- Fixed base of an outdoor pan-tilt camera; houses the pan drive.
- Datum: centre of its underside, z up, y to the rear.
- Floor plate below: M4 screws on a 128 mm circle at 45°; 5 mm drains at (±32, ±55) mm.
- Bearing 50 x 66 x 8 mm, underside at z 30.
- Motor: 28 mm square, 32 mm long, pilot 22 mm, M2.5 threads 23 mm apart. Its axis is at x 50, its face at z 35; the gear mesh is set by shifting it.
- An 88 mm gear turns from z 42 to 48.
- Home sensor under the gear, stuck on the base at (0, -40) mm; its lead goes down at (-18, -50) mm.
- The turning yoke's skirt, 146 mm outside and 140 mm inside, begins at z 44.
- M16 socket at the rear, z 14.
- Load: 2 kg, 100 mm above the bearing, 3 g jolts.
- Pan torque is only 0.38 N m. Rain. 60 a year.

With so little torque a rubbing seal is out, so the base lets some water pass and leads it away. The gutter is open and the pipes are straight, so they could be milled or moulded too. But 60 a year hardly pay for a mould with slides for the finger grooves, and milling would cut away most of a 146 mm block. So it is printed in PA12, with the bearing seat bored afterwards.

- The wall is 6 mm and the deck 10 mm thick, for a jolt of 2 x 30 x 0.1 = 6 N m. Under the gutter only 4 mm of deck is left. Taken there in bending alone, at a radius of 60 mm, the jolt gives 6 x 6000 / (3.14 x 60 x 4²) = 12 MPa, and PA12 bears about 45. The seat is 66.03 mm, with room for retaining compound.
- A lip of 138.4 mm rises inside the skirt to z 49, with a 0.8 mm gap. What gets past falls into a gutter 6 mm deep and down four pipes to the floor's drains.
- Collars 3.5 mm high keep water out of the motor's pilot hole and the sensor lead's hole. The four motor screws' holes have none, and at the motor the gutter stops for 34 mm, so water drips on the deck there and would seep past bare screws. A collar round an outer screw's head would stand less than 1 mm from the lip and pen the water in, so all four heads are bedded in sealant as the screws go in. The gear covers the inner two: once the mesh is set, the outer two hold the motor while the gear is lifted off to tighten them, before the sealant cures.
- The motor bears on 3 mm of deck. A 23 mm pilot hole and 3.2 mm screw holes let it shift.
- Two finger grooves, 2.5 mm deep, help in lifting it.

CAD program (FreeCAD, mm):

```python
"""Camera base."""

import math
import FreeCAD as App
import Part
from FreeCAD import Vector

PILOT = 2.3  # hole for a 2.9 thread-forming screw
BOND = 0.03  # play for retaining compound
CENTRE = [(0, 0)]


def steps(z, *lands):
    """Profile points from z on, through (diameter, up to z) lands."""
    points = []
    for d, end in lands:
        points += [(d, z), (d, end)]
        z = end
    return points


def polar(r, angle):
    return r * math.cos(math.radians(angle)), r * math.sin(math.radians(angle))


def circle_of(d, count, first=0):
    return [polar(d / 2, first + k * 360 / count) for k in range(count)]


def pair(*points):
    """The points and their mirror images across x = 0."""
    return [(side * x, y) for x, y in points for side in ((-1, 1) if x else (1,))]


def four(x, y):
    return pair((x, -y), (x, y))


def moved(points, *origins):
    return [(x + u, y + v) for u, v in origins for x, y in points]


INSERT_D = {3: 4, 4: 5}
CAMERA_D = 146
CAMERA_SEAM = 43
CAMERA_DECK = 38
PAN_BEARING = 30
PAN_MOTOR_Z = 35
CAMERA_PLUG_Z = 14
PAN_SEAT = 66 + BOND
LABYRINTH = 49
MOTOR_PILOT, MOTOR_HOLE = 23, 3.2  # room to set the backlash
FINE_MODULE = 0.8
PINION_TEETH = 17
PAN_TEETH = 108
PAN_CENTRES = FINE_MODULE * (PINION_TEETH + PAN_TEETH) / 2
CAMERA_BASE_SCREWS = circle_of(128, 4, 45)
PAN_CLIPS = circle_of(73, 3, 60)
STEPPER = (28, 32)
STEPPER_SCREWS = four(11.5, 11.5)
GUTTER = (120, 134)
GUTTER_Z = 32
COLLAR_H = 3.5
SENSOR_LEAD_AT = (-18, -50)
CHANNEL_X = 32
DRAIN_D = 5
DOWNPIPE_Y = 55
DOWNPIPES = four(CHANNEL_X, DOWNPIPE_Y)


def cylinders(d, low, high, at=CENTRE):
    return [Part.makeCylinder(d / 2, high - low, Vector(x, y, low)) for x, y in at]


def boss(shape, d, low, high, at=CENTRE):
    return shape.fuse(cylinders(d, low, high, at)).removeSplitter()


def bore(shape, d, low, high, at=CENTRE):
    return shape.cut(cylinders(d, low, high, at))


def contour(outside, inside, lead=0.5):
    """The half section of a turned shape as (diameter, z) points, with a lead-in on each square outer edge."""
    points = outside + inside[::-1]
    result = []
    for before, (d, z), after in zip(points[-1:] + points[:-1], points, points[1:] + points[:1]):
        a = Vector((before[0] - d) / 2, before[1] - z, 0)
        b = Vector((after[0] - d) / 2, after[1] - z, 0)
        square_edge = d > 0 and abs(a.dot(b)) < 1e-6 and a.cross(b).z < 0
        if square_edge and min(a.Length, b.Length) > 2.4 * lead:
            for v in (a, b):
                v.normalize()
                result.append((d + 2 * lead * v.x, z + lead * v.y))
        else:
            result.append((d, z))
    return result


def turn(outside, inside):
    points = [Vector(d / 2, 0, z) for d, z in contour(outside, inside)]
    face = Part.Face(Part.makePolygon(points + points[:1]))
    return face.revolve(Vector(0, 0, 0), Vector(0, 0, 1), 360)


motor = [(PAN_CENTRES, 0)]
base = turn(
    steps(0, (CAMERA_D, CAMERA_SEAM), (138.4, LABYRINTH)),
    steps(0, (134, PAN_BEARING - 2), (62, PAN_BEARING), (PAN_SEAT, CAMERA_DECK), (134, LABYRINTH)),
)
base = boss(base, 11, 0, PAN_BEARING, CAMERA_BASE_SCREWS)
base = bore(base, INSERT_D[4], 0, 9, CAMERA_BASE_SCREWS)
base = boss(base, DRAIN_D + 5, 0, PAN_BEARING, DOWNPIPES)

gutter_h = CAMERA_DECK - GUTTER_Z
gutter = Part.makeCylinder(GUTTER[1] / 2, gutter_h, Vector(0, 0, GUTTER_Z))
gutter = gutter.cut(Part.makeCylinder(GUTTER[0] / 2, gutter_h, Vector(0, 0, GUTTER_Z)))
motor_land = STEPPER[0] + 6
gutter = gutter.cut(Part.makeBox(40, motor_land, gutter_h, Vector(PAN_CENTRES - 20, -motor_land / 2, GUTTER_Z)))
base = base.cut(gutter)

base = bore(base, DRAIN_D, 0, CAMERA_DECK, DOWNPIPES)
base = boss(base, MOTOR_PILOT + 3, CAMERA_DECK, CAMERA_DECK + COLLAR_H, motor)
base = boss(base, 8, CAMERA_DECK, CAMERA_DECK + COLLAR_H, [SENSOR_LEAD_AT])

for middle in (0, 180):  # finger grooves
    ends = [Vector(*polar(CAMERA_D / 2 + 7, middle + a), 23) for a in (-64, 64)]
    circle = Part.makeCircle(9.5, ends[0], Vector(*polar(1, middle + 26), 0))
    groove = Part.Face(Part.Wire(circle)).revolve(Vector(0, 0, 0), Vector(0, 0, 1), 128)
    groove = groove.fuse([Part.makeSphere(9.6, end) for end in ends])
    base = base.cut(groove)

base = base.fuse(Part.makeBox(28, CAMERA_D / 2 - 65, 26, Vector(-14, 65, CAMERA_PLUG_Z - 13))).removeSplitter()
base = base.cut(Part.makeCylinder(16.3 / 2, 20, Vector(0, 60, CAMERA_PLUG_Z), Vector(0, 1, 0)))

side = STEPPER[0] + 1
base = base.cut(Part.makeBox(side, side, PAN_MOTOR_Z - PAN_BEARING + 3, Vector(PAN_CENTRES - side / 2, -side / 2, PAN_BEARING - 3)))
base = bore(base, MOTOR_PILOT, PAN_MOTOR_Z, CAMERA_DECK + COLLAR_H, motor)
base = bore(base, MOTOR_HOLE, PAN_MOTOR_Z, CAMERA_DECK, moved(STEPPER_SCREWS, *motor))  # no collars: the screws' heads are bedded in sealant
base = bore(base, PILOT, PAN_BEARING - 2, CAMERA_DECK, PAN_CLIPS)
base = bore(base, 5, PAN_BEARING - 2, CAMERA_DECK + COLLAR_H, [SENSOR_LEAD_AT])

result = base.removeSplitter()
Part.show(result)
```
